Two gears of module 2, 33 teeth and 20 degrees pressure angle stand 132 mm apart on the flank of a pool robot, and a third gear midway between them has to pass the drive from one to the other at the same speed and in the same direction. It turns at 132 rpm on a fixed, polished stainless sleeve, 10 mm across and 9 mm long, shut at the outer end by a 12 mm washer. The peak is 1.8 N m in either direction, the neighbours' teeth are 8 mm wide, pool water with fine sand is the only lubricant, and 60,000 are needed a year.

Half the distance is 66 mm, which at module 2 gives 33 teeth here as well. Acetal runs on polished steel with only water between them, and moulding gives finished teeth.

The peak puts 1.8 / 0.033 = 55 N on a tooth. Over a width of 8 mm that is about 9 MPa at the root. The two meshes push the same way on the sleeve, 109 N in all, or 1.4 MPa over the bore. Both are modest, so the gear needs no bush.

The bore is 10.25 mm, which leaves a film of water and room for fine grit. The 8 mm width gives 1 mm of end play on the sleeve. Teeth are thinned by 0.3 mm for backlash.

Both faces are hollowed to a 2.8 mm web, with about 2.5 mm under the teeth and round the bore. Even walls shrink evenly and keep the gear round.

CAD program (CadQuery, mm):

```python
"""Idler gear."""

import math
import cadquery as cq

MODULE = 2
TRANSFER_TEETH = 33
BACKLASH = 0.3
GEAR_W = 8
IDLER_SLEEVE = (8, 10, 9)  # bore, outside, length


def polar(r, angle):
    return r * math.cos(math.radians(angle)), r * math.sin(math.radians(angle))


def toothed(teeth, fatter, tip=1.0, root=1.25):
    """An involute outline with a tooth on +X; fatter is added to the tooth's thickness."""
    pitch = MODULE * teeth / 2
    base = pitch * math.cos(math.radians(20))

    def involute(a):
        return math.tan(a) - a

    def half(r):
        return math.degrees(
            math.pi / 2 / teeth
            + fatter / 2 / pitch
            + involute(math.radians(20))
            - involute(math.acos(min(base / r, 1)))
        )

    radii = (pitch - root * MODULE, pitch, pitch + tip * MODULE)
    outline = cq.Workplane("XY").moveTo(*polar(radii[0], -half(radii[0])))
    for k in range(teeth):
        up, down = ([polar(r, 360 * k / teeth + way * half(r)) for r in radii] for way in (-1, 1))
        if k:
            outline = outline.lineTo(*up[0])
        outline = (
            outline.threePointArc(up[1], up[2])
            .lineTo(*down[2])
            .threePointArc(down[1], down[0])
        )
    return outline.close()


def lathed(points):
    """A section (r, z) turned about Z."""
    return cq.Workplane("XZ").polyline(points).close().revolve(360, (0, 0), (0, 1))


# Passes the drive from one neighbouring gear to the other; z = 0 on one face
gear = (
    toothed(TRANSFER_TEETH, -BACKLASH)
    .extrude(GEAR_W)
    .faces("<Z")
    .workplane(origin=(0, 0, 0))
    .hole(IDLER_SLEEVE[1] + 0.25)
)
for z, w in ((-0.5, 2.6), (GEAR_W + 0.5, GEAR_W - 2.6)):
    gear = gear.cut(lathed([(7.6, z), (28, z), (27.8, w), (7.8, w)]))

result = gear
```
